A robot's clip-on water tank drags a washable cloth over hard floors. Datum: the robot's vertical axis, with the tail at 0 degrees.
- The tank's hard sole is a crescent between radii 104 and 160.5 mm, behind a straight line 61 mm to the rear of the axis. Its two outer corners are cut at 45 degrees.
- The sole rides 2.4 mm above the floor, and the cloth must fill this gap under light pressure.
- Four hook patches, 24 × 16 mm, lie 0.5 mm deep in the sole at radius 135, at ±20 and ±51 degrees.
- Three felt wicks, 6 mm across, at radius 135, at 0 and ±40 degrees, give 2.5 ml of water a minute in all. It should spread over the whole cloth.
- The sole must not scrape along skirting boards.
- The user pulls the cloth off and machine-washes it.
- One per robot, 150,000 a year.

The cloth has to soak up water at three points, spread it and wipe, so it is a thick absorbent fabric. At 3 mm it is squeezed by 0.6 mm under the sole. This keeps it on the floor and against the wicks over its whole area.

It follows the sole's crescent but stands out 1.5 mm all round, from radius 102.5 to 162 mm, so soft cloth meets the skirting board before the hard tank does. The crescent's six corners are rounded by 5 mm, because sharp ones would curl and fray in the wash. The rear edge runs through without a notch. At one 38 mm wide the hard tank would stand out by up to 6 mm, and the sole could scrape: a straight skirting board would meet the cloth beside the notch only 0.4 mm before the sole, and the outside corner of a wall could meet the sole first. Sharp corners at the notch's mouth would also curl and fray.

The outline is flat and has no holes, so one stroke of a steel-rule die cuts it from sheet. The back is left plain, with room for loop patches opposite the four hook patches.

The model, in CadQuery:

```python
"""Mop cloth."""

import cadquery as cq

TANK_R = 160.5
TANK_NOSE_R = 104
TANK_END = (141, 61)
CLOTH_T = 3  # the tank's sole squeezes it by 0.6 all over


def symmetric(*corners):
    """A polygon from its corners on the +x side."""
    mirrored = [(-x, y) for x, y in reversed(corners)]
    return cq.Workplane("XY").polyline([*corners, *mirrored]).close()


def tank_plan(inset=0):
    """All that lies behind the tank's two chamfered ends."""
    x, y = TANK_END[0] - inset * 0.4, TANK_END[1] + inset
    return symmetric((x, y), (x + 30, y + 30), (x + 30, 200))


def crescent(thickness, inset=0):
    return (
        cq.Workplane("XY")
        .circle(TANK_R - inset)
        .circle(TANK_NOSE_R + inset)
        .extrude(thickness)
        .intersect(tank_plan(inset).extrude(thickness))
    )


def make_mop_cloth():
    return crescent(CLOTH_T, -1.5).edges("|Z").fillet(5)


result = make_mop_cloth()
```
